Six ultrasonic sensors look outward from the equipment deck of an indoor robot, each on a holder of its own. Twelve holders are needed a year, all alike.

Measure from the deck's top face, and inward from the plane on which the sensor's shoulder sits:

- The sensor has an M16 × 1 barrel, 26 mm long, behind a shoulder 21 mm across. Its nut is 19 mm across flats and 4 mm thick. It looks level, 23 mm above the deck.
- The deck offers two M3 threads in line beneath the sensor's axis, 13 and 25 mm in. A screwdriver comes from above, before the sensor is fitted.
- Each sensor weighs 13 g; its lead may be tugged by hand during service.
- The sensor's direction must not shift when its nut is tightened.

A plain angle is enough: one bend in laser-cut 2 mm 5052 sheet, powder coated black. With twelve a year, all from one flat pattern, no tool is worth making.

The upright is 24 mm wide, just over the nut's 22 mm across corners, and 41 mm high. Its 16.3 mm hole sits 23 mm above the deck, which leaves 12 mm beneath the nut for the foot and its screw heads.

The foot reaches 32 mm in from the shoulder's plane and takes both screws in line. Two screws keep the bracket from swinging sideways under the spanner, which a single one could not, and the line keeps the foot as narrow as the upright. The foot's holes are 3.6 mm, to take up the bend's tolerance.

The model, in build123d:

```python
"""Sonar bracket. y points up from the deck's top face and z outward; the sensor's shoulder sits on z = 2."""

import math
from build123d import *

PLATE = 3
SHEET = 2
WIDE = {3: 3.6, 4: 4.8}  # clearance holes, ISO 273 coarse series, for bent and printed pieces
DECK_Z = 234
SONAR_D = 16
SONAR_Z = 260
SONAR_TONGUE = 24
TONGUE_TOP = 278
DECK_TOP = DECK_Z + PLATE
ONWARD = (Align.CENTER, Align.MIN)


def bend_radius(t):
    return 4 if t == PLATE else t


def bend(edge, width, angle, t):
    """An edge bend. edge lies on the sheet's underside with y pointing off it; gives the like plane of the flange beyond."""
    centre = edge.origin + edge.z_dir * (bend_radius(t) + t if angle > 0 else -bend_radius(t))
    with BuildSketch(Plane(edge.origin, edge.x_dir, -edge.y_dir), mode=Mode.PRIVATE) as section:
        Rectangle(width, t, align=ONWARD)
    revolve(section.sketch, Axis(centre, edge.x_dir * math.copysign(1, angle)), abs(angle))
    about = Axis((0, 0, 0), edge.x_dir)
    return Plane(centre + (edge.origin - centre).rotate(about, angle), edge.x_dir, edge.z_dir.rotate(about, angle))


def edge_at(x, y, way):
    """The edge of a flat sheet through x, y that looks along way."""
    return Plane((x, y, 0), (way[1], -way[0], 0), (0, 0, 1))


def flange(edge, width, length, angle, t, holes=(), corner=3):
    """A bend and a straight flange with round corners; holes are (along, out, diameter)."""
    plane = bend(edge, width, angle, t)
    with BuildSketch(plane, mode=Mode.PRIVATE) as leg:
        Rectangle(width, length, align=ONWARD)
        fillet(leg.vertices().group_by(Axis.Y)[-1], corner)
        for x, y, d in holes:
            with Locations((x, y)):
                Circle(d / 2, mode=Mode.SUBTRACT)
    extrude(leg.sketch, t, dir=plane.z_dir)
    return plane


def holes(d, places):
    """Round holes in the open sketch."""
    with Locations(*places):
        Circle(d / 2, mode=Mode.SUBTRACT)


SHEET_BEND, PLATE_BEND = (t + bend_radius(t) for t in (SHEET, PLATE))  # from a flange's outer face to the start of its bend
BRACKET_FEET = [(0, 9), (0, 21)]
SONAR_HOLE = [(0, SONAR_Z - DECK_TOP, SONAR_D + 0.3)]
width = SONAR_TONGUE
top = TONGUE_TOP
feet = BRACKET_FEET
openings = SONAR_HOLE

with BuildPart() as part:
    with BuildSketch() as flat:
        with Locations((0, SHEET_BEND)):
            Rectangle(width, top - DECK_TOP - SHEET_BEND, align=ONWARD)
        fillet(flat.vertices().group_by(Axis.Y)[-1], 2)
        for x, y, d in openings:
            holes(d, [(x, y)])
    extrude(amount=SHEET)
    flange(edge_at(0, SHEET_BEND, (0, -1)), width, feet[-1][1] + 7, -90, SHEET, [(x, y, WIDE[3]) for x, y in feet])

result = part.part
```
